A lab machine needs a housing for its keypad and display, on the front of an upright plate, over 168 mm of its width and up to its whole height of 68.5 mm. The user stands and looks down at it.

Positions run from the plate's right-hand edge, as the user sees it:
- Keypad, centred at 43 mm: board 72 x 50 mm, key field 60 x 48 mm, which must come through. M2.5 pillars at ±33.5 and ±22 mm.
- Display, centred at 120 mm: board 80 x 36 mm, 65 x 17 mm to be seen. M2.5 pillars at ±37.5 and ±15.5 mm.

Both units are 12 mm deep, with plugs behind. Two end pieces, 6 mm thick, stand on the plate at the ends of that width and will follow your inside shape. The housing must come off forwards, with both units in it.

A moving deck rises to 8 mm below the plate's lower edge. Keys take 2.5 N. Surfaces are wiped with 70% ethanol. 80 a year, no moulds.

Since the plate closes the back and separate pieces close the ends, the housing needs only a bottom, a face and a top. One strip of 1.5 mm 5052 aluminium with two bends gives all three. This alloy bends to an inside radius of one thickness. The strip is laser-cut, bent and powder coated.

The housing is 67 mm high, 40 mm deep at the bottom and 26 mm at the top, so its face leans back 12 degrees towards a standing user. The shallow end still has room for 12 mm units and their plugs.

The width is the full 168 mm. Between the end pieces that leaves 156 mm for boards of 72 + 80 = 152 mm.

The key opening is 61 x 49 mm, 0.5 mm clear all round, and stays about 6 mm from the lower bend. Screws at top and bottom go into the end pieces, so the housing pulls straight off forwards.

The openings are not sealed, so ethanol there needs a test.

CAD program (build123d, mm):

```python
"""Pod shell: the housing for keypad and display.

x runs to the user's left, and the plate's right-hand edge is at x = -122.
y runs forwards from the plate's front, z up from its lower edge.
"""

from math import cos, radians, sin, tan
from build123d import *

UP = (0, 0, 1)
DOWN = (0, 0, -1)
FRONT = (0, 1, 0)
RIGHT = (1, 0, 0)
LEFT = (-1, 0, 0)
BELOW = (Align.CENTER, Align.CENTER, Align.MAX)
CUT = Mode.SUBTRACT


def grid(us, vs):
    return [(u, v) for u in us for v in vs]


def pair(half, middle=0):
    return middle - half, middle + half


CLEAR = {2.5: 2.9, 3: 3.4, 3.5: 3.9, 4: 4.5, 5: 5.5, 6: 6.6}
COVER_T = 1.5
POD_X = (-122, 46)
POD_Z = (150, 217)
POD_D = 40
POD_LEAN = 12
POD_END = 6
POD_SCREW = 12
DISPLAY_X = -2
DISPLAY_HOLES = grid(pair(37.5), pair(15.5))
KEYPAD_X = -79
KEYPAD_HOLES = grid(pair(33.5), pair(22))
KEY_PITCH = 12


def at(point, way=UP, x=None):
    """A place whose z points along way."""
    return Plane(point, x_dir=x or (FRONT if way in (LEFT, RIGHT) else RIGHT), z_dir=way).location


def on_z(z, points, about=(0, 0)):
    return [(x + about[0], y + about[1], z) for x, y in points]


def drill(points, way, d, depth, sink=0):
    """Holes into a face that looks along way."""
    with Locations(*[at(p, way) for p in points]):
        Cylinder(d / 2, depth, align=BELOW, mode=CUT)
        if sink:
            Cone(d / 2, sink / 2, (sink - d) / 2, align=BELOW, mode=CUT)


def folded(corners, t, r):
    """Section of a bent sheet: its outside runs through the corners, anticlockwise."""
    points = [Vector(c) for c in corners]
    inward = [(b - a).normalized().rotate(Axis.Z, 90) for a, b in zip(points, points[1:])]
    inner = [p + (m + n) * (t / (1 + m.dot(n))) for p, m, n in zip(points, inward[:1] + inward, inward + inward[-1:])]
    with BuildSketch() as section:
        Polygon(*points, *inner[::-1], align=None)
        for bends, radius in ((inner[1:-1], r), (points[1:-1], r + t)):
            fillet([section.vertices().sort_by_distance(p)[0] for p in bends], radius)
    return section.sketch


def pod_outline(inset=0):
    """Corners of the pod's section, from its lower rear edge."""
    high, lean = POD_Z[1] - POD_Z[0], radians(POD_LEAN)
    return [(0, inset), *[(POD_D - z * tan(lean) - inset / cos(lean), z) for z in (inset, high - inset)], (0, high - inset)]


POD_ENDS = POD_X[0] + POD_END / 2, POD_X[1] - POD_END / 2
POD_UNIT_HOLES = [(u - x, v) for x, holes in ((DISPLAY_X, DISPLAY_HOLES), (KEYPAD_X, KEYPAD_HOLES)) for u, v in holes]
POD_WAY = (0, cos(radians(POD_LEAN)), sin(radians(POD_LEAN)))
POD_FACE = Plane((0, *[(a + b) / 2 for a, b in zip(*pod_outline()[1:3])]), x_dir=LEFT, z_dir=POD_WAY)

with BuildPart() as shell:
    with BuildSketch(Plane.YZ.offset(POD_X[0])):
        add(folded(pod_outline(), COVER_T, COVER_T))
    extrude(amount=POD_X[1] - POD_X[0])
    with BuildSketch(POD_FACE):
        with Locations((-DISPLAY_X, 0)):
            Rectangle(65, 17)
        with Locations((-KEYPAD_X, 0)):
            RectangleRounded(5 * KEY_PITCH + 1, 4 * KEY_PITCH + 1, 1)
        with Locations(*POD_UNIT_HOLES):
            Circle(CLEAR[2.5] / 2)
    extrude(amount=-COVER_T, mode=CUT)
    for z, way in ((0, DOWN), (POD_Z[1] - POD_Z[0], UP)):
        drill(on_z(z, grid(POD_ENDS, [POD_SCREW])), way, CLEAR[3], COVER_T)

result = shell.part
```
